- Takes 630 A from the moving stem of a vacuum interrupter into a flexible copper link. It must come off the stem again when the interrupter is replaced.
- Datum: stem axis, and the stem's lower end.
- Stem: copper, 20 mm across, with a flat 8.5 mm from its axis that faces the front.
- Link: 44 mm wide, lying level with the stem's end, against the clamp's underside. It ends 16 mm behind the axis and bends down in front. It is to be joined to the clamp for good.
- The stem rises 9 mm, and 12 mm once the contacts are worn. A fixed bush hangs 29 mm above the stem's end in its open position.
- Room: 90 mm across, inside an insulating housing, dry.
- Faults: 20 kA for 4 s. 10,000 operations at up to 1 m/s.
- 4,500 a year.

A joint that carries 630 A and can still be undone calls for a split block pinched by a screw. I saw it from drawn copper bar, 44 x 42 mm, so only bore, slit and screw hole are left to cut.

Height is scarce: 29 mm less 12 mm of travel leaves 17. The clamp is 16 mm high and keeps 1 mm when the contacts are worn out. Round the stem, less its flat, that gives about 830 mm² of contact, or 0.76 A/mm².

The 2 mm slit opens to the front, where the stem's flat makes no contact anyway. The link is brazed only under the closed rear half, so the slit half stays free to pinch. That braze covers 44 x 16 - 157 = 547 mm², or 1.2 A/mm².

An M8 screw crosses the slit 17 mm from the axis. Copper threads are soft, so the tapped side gives it 21 mm of length. Silver plating keeps the pinched face from oxidising.

CAD program (CadQuery, mm):

```python
"""Stem clamp. It carries the current from the stem into the link, which is brazed under its closed half."""

import cadquery as cq

SLIT = 2
STEM_D = 20
FOIL_W = 44
FOIL_ENDS = (31, 16)
CLAMP_H, CLAMP_END, CLAMP_SCREW = 16, -26, -17

w, screw = FOIL_W / 2, (0, CLAMP_SCREW, CLAMP_H / 2)

stem = cq.Workplane("XY").circle(STEM_D / 2).extrude(CLAMP_H)
slit = (
    cq.Workplane("XY", origin=(0, CLAMP_END, 0))
    .box(SLIT, -CLAMP_END, CLAMP_H, centered=(True, False, False))
)
clamp = (
    cq.Workplane("XY", origin=(0, CLAMP_END, 0))
    .box(FOIL_W, FOIL_ENDS[1] - CLAMP_END, CLAMP_H, centered=(True, False, False))
    .edges("|Z")
    .fillet(2)
    .cut(stem)
    .cut(slit)
    .cut(cq.Workplane("YZ", origin=screw).circle(9 / 2).extrude(w))
    .cut(cq.Workplane("YZ", origin=screw).circle(8 / 2).extrude(-w))
)

result = clamp
```
